- Needed: 600 a year, to close the inboard side of a wheel with a motor inside. The part turns with the wheel round a fixed 17 mm axle.
- Datum: the wheel housing's open face, z 0, positive into the wheel.
- Housing: 142 mm outside, 126 mm bore, six M4 threads on a 134 mm circle at 10, 60, 120, 180, 240 and 300 degrees.
- Bearing: 35 x 10 mm, from z -8 to 2; it carries 430 N.
- Shaft seal: 30 x 7 mm, on the outer side of the bearing.
- Encoder magnet: ring 44 x 54 x 1.5 mm on the inner side, seated at z 2 and clocked by a 3 mm pin at 120 degrees on a 54 mm circle.
- Fixed sensor screws on a 70 mm circle reach down to z 2.75.
- A fixed beam passes at z -18.
- Floors are mopped.

Bearing, encoder magnet and housing must share one axis. So I turn the cover from 6061-T6 bar, with the spigot, the magnet's pilot and the bearing seat in one chucking.

The plate is 4 mm thick and 142 mm across, flush with the housing. Its 125.94 mm spigot is only 2 mm high, which leaves 0.75 mm to the sensor's screw heads. A 1 mm pilot centres the magnet ring.

Bearing and seal need more depth than the plate has. A 48 mm boss holds them and ends at z -16, 2 mm short of the beam. A 1 mm shoulder separates their seats. The bearing's seat is 34.98 mm, a press fit because the outer ring turns.

The 4.5 mm screw holes follow the housing's uneven spacing, so the cover fits one way and the encoder keeps its angle.

The part in CadQuery (millimetres):

```python
"""Hub cover."""

from math import cos, radians, sin
import cadquery as cq

CLEAR = {3: 3.4, 4: 4.5, 5: 5.5, 6: 6.6, 8: 9}  # clearance holes, ISO 273
LEAD_IN = 0.5
BEARING_D = 35
BEARING_W = 10
BEARING_RELIEF = 29
BEARING_SEAT = BEARING_D - 0.02  # N6 for the turning outer rings, which go in with retaining compound: tight up to 67 C, and bonded beyond
DRUM_D = 142
DRUM_BORE = 126
COVER_PCD = 134
COVER_SCREWS = 6
COVER_ODD = 10
COVER_T, COVER_SPIGOT, COVER_BOSS_D, COVER_BOSS, SEAL_D, SEAL_W = 4, 2, 48, 16, 30, 7
CLOCK_TURN = 120
CLOCK_D = 3
CLOCK_SEAT = CLOCK_D - 0.02
ENCODER_RING_BORE = 44
ENCODER_RING_D = 54
ENCODER_PILOT = 1
GLUE = 0.06


def ring(d, count, start=0):
    """Places on a bolt circle."""
    return [(d / 2 * cos(radians(start + k * 360 / count)), d / 2 * sin(radians(start + k * 360 / count))) for k in range(count)]


def half_section(points):
    """A turned piece's half section, from (diameter, z) points."""
    return cq.Workplane("XZ").polyline([(d / 2, z) for d, z in points]).close()


COVER_HOLES = ring(COVER_PCD, 1, COVER_ODD) + ring(COVER_PCD, COVER_SCREWS)[1:]
RING_CLOCK = ring(ENCODER_RING_D, 1, CLOCK_TURN)
COVER_SEAT = COVER_SPIGOT - BEARING_W
COVER_BACK = [(COVER_BOSS_D - 2, -COVER_BOSS), (COVER_BOSS_D, 1 - COVER_BOSS), (COVER_BOSS_D, -COVER_T), (DRUM_D - 2 * LEAD_IN, -COVER_T), (DRUM_D, LEAD_IN - COVER_T)]
COVER_FRONT = [(DRUM_D, 0), (DRUM_BORE - GLUE, 0), (DRUM_BORE - GLUE, COVER_SPIGOT - LEAD_IN), (DRUM_BORE - GLUE - 2 * LEAD_IN, COVER_SPIGOT),
               (ENCODER_RING_BORE - GLUE, COVER_SPIGOT), (ENCODER_RING_BORE - GLUE, COVER_SPIGOT + ENCODER_PILOT)]
COVER_BEARING = [(BEARING_D + 2 * LEAD_IN, COVER_SPIGOT + ENCODER_PILOT), (BEARING_SEAT, COVER_SPIGOT + ENCODER_PILOT - LEAD_IN), (BEARING_SEAT, COVER_SEAT), (BEARING_RELIEF - 1, COVER_SEAT)]
COVER_SEAL = [(BEARING_RELIEF - 1, SEAL_W - COVER_BOSS), (SEAL_D, SEAL_W - COVER_BOSS), (SEAL_D, LEAD_IN - COVER_BOSS), (SEAL_D + 2 * LEAD_IN, -COVER_BOSS)]

cover = (
    half_section([*COVER_BACK, *COVER_FRONT, *COVER_BEARING, *COVER_SEAL])
    .revolve(360, (0, 0, 0), (0, 1, 0))
    .copyWorkplane(cq.Workplane("XY", origin=(0, 0, COVER_SPIGOT + ENCODER_PILOT)))
    .pushPoints(COVER_HOLES)
    .hole(CLEAR[4])
    .pushPoints(RING_CLOCK)
    .hole(CLOCK_SEAT)
)

result = cover
```
